This part carries a 10 mm piston rod at the end of a pneumatic bore and closes that bore at 10 bar, which pushes it and its rod seal outward with 236 N together. Depths run from the housing's end face.

- Housing: 21 H7 seat to 17.7, a 30° cone, then a 20 mm bore. Air enters all round at 21.5 to 26.5, through an undercut whose lead-ins widen the bore from 20.5 to 27.5.
- M5 screws break into the seat from one side, centred at 13; their tips come within 8 mm of the rod axis.
- A circlip's inner face lies at 2.5; a 2.4 mm retaining ring goes under it and needs some play.
- It holds a wrapped bush 10 x 12 x 15, a rod seal 16 mm across and 3.6 high, fitted from outside, and a 1 mm cord O-ring.
- A snap-in bumper, 15 mm across with a 15.8 x 0.7 bead at its back, faces the piston, which stops at 29.5.
- 8,000 a year.

Rod and bore must share an axis, so the bush seat, head and collar are turned in one chucking from 6061-T6 bar. The seal pocket follows from the other side, then anodising.

Head and collar are 21.02 mm for a light press fit, and the collar stops on the housing's cone. Between them a 15 mm waist, 5.6 mm long, clears the side screws and still leaves 1.5 mm round the bush. The O-ring groove, 0.75 mm deep under the 20 mm bore, squeezes the cord by a quarter and lies between cone and air inlet.

From there the nose drops to 18 mm, so air has a gap of at least 1 mm all round. A 1 mm web parts the bush from the 3.8 mm seal pocket. The nose ends in a 15 mm recess with an undercut for the bumper's bead. The collar ends 12.5 mm from the outer face, which leaves the retaining ring 0.3 mm of play.

CAD program (build123d, mm):

```python
"""Cartridge. The outer face lies at z = 0, which is 5.2 below the housing's end face, and the nose points to +z."""

import math
from build123d import *

BORE = 20
LEAD_ANGLE = 30  # lead-in for seals and press fits
BEAD = 0.4
BEAD_GROOVE_W = 0.8
BODY_L = 103
SEAT_D = 21  # H7; piston seals and O-rings pass it, and the holes in it, without touching
SEAT_DEPTH = 17.7  # a cone follows, which leads the seals in and stops the cartridge
SIDE_M = 5
SIDE_PITCH_X = 77
CORD_GROOVE_DEPTH = 0.75
CORD_GROOVE_W = 1.4
EDGE = 0.3  # chamfer of turned pieces
CARTRIDGE_DEPTH, CARTRIDGE_L = 5.2, 21.3  # the end ring has play on it, so that the circlip always enters its groove
HEAD_D = SEAT_D + 0.02  # head and collar are pressed into the seat, one on each side of the waist
WAIST_D, WAIST_L = 15, SIDE_M + 0.6  # clears the side mounting screws
WAIST_AT = (BODY_L - SIDE_PITCH_X - WAIST_L) / 2 - CARTRIDGE_DEPTH
COLLAR_END = SEAT_DEPTH - CARTRIDGE_DEPTH
LAND_D, CARTRIDGE_ORING_AT = 19.9, 13.6  # the O-ring seals between the seat's cone and the undercut
NOSE_D, NOSE_L = 18, 5.5  # the air passes round it
ROD_SEAL_D, ROD_SEAL_POCKET, ROD_SEAL_MOUTH = 16, 3.8, 0.5  # with the end ring's play the seal has 4.1 of room
WEB_D, WEB_T = 10.4, 1
BUSH_D, BUSH_L = 12, 15  # ISO 3547
BUSH_SEAT_D = BUSH_D + 0.01  # H7 once coated
BUMPER_D = 15
BUMPER_AT = ROD_SEAL_POCKET + WEB_T + BUSH_L


def lead(radial, angle=LEAD_ANGLE):
    """Length of a lead-in."""
    return radial / math.tan(math.radians(angle))


head, waist, waist_end = HEAD_D / 2, WAIST_D / 2, WAIST_AT + WAIST_L
land_end, bush_at = CARTRIDGE_L - NOSE_L, ROD_SEAL_POCKET + WEB_T
with BuildPart() as cartridge:
    with BuildSketch(Plane.XZ) as half:
        Polygon(
            (ROD_SEAL_D / 2 + ROD_SEAL_MOUTH, 0), (head, 0), (head, WAIST_AT - EDGE), (head - EDGE, WAIST_AT), (waist, WAIST_AT),
            (waist, waist_end), (head - EDGE, waist_end), (head, waist_end + EDGE), (head, COLLAR_END),
            (LAND_D / 2, COLLAR_END + lead(head - LAND_D / 2)), (LAND_D / 2, land_end),
            (NOSE_D / 2, land_end), (NOSE_D / 2, CARTRIDGE_L), (BUMPER_D / 2, CARTRIDGE_L), (BUMPER_D / 2, BUMPER_AT),
            (BUSH_SEAT_D / 2, BUMPER_AT), (BUSH_SEAT_D / 2, bush_at), (WEB_D / 2, bush_at), (WEB_D / 2, ROD_SEAL_POCKET),
            (ROD_SEAL_D / 2, ROD_SEAL_POCKET), (ROD_SEAL_D / 2, lead(ROD_SEAL_MOUTH)),
            align=None,
        )
        levels = half.vertices().group_by(Axis.Y)
        head_edge = levels[0].sort_by(Axis.X)[-1]
        land_edge = levels[-3].sort_by(Axis.X)[-1]
        bush_edge = levels[-2].sort_by(Axis.X)[0]
        chamfer([head_edge, *levels[-1], land_edge, bush_edge], EDGE)
        with Locations((BORE / 2 - CORD_GROOVE_DEPTH, CARTRIDGE_ORING_AT)):
            Rectangle(BORE / 2, CORD_GROOVE_W, align=Align.MIN, mode=Mode.SUBTRACT)
        with Locations((0, BUMPER_AT)):
            Rectangle(BUMPER_D / 2 + BEAD, BEAD_GROOVE_W, align=Align.MIN, mode=Mode.SUBTRACT)
    revolve(axis=Axis.Z)

result = cartridge.part
```
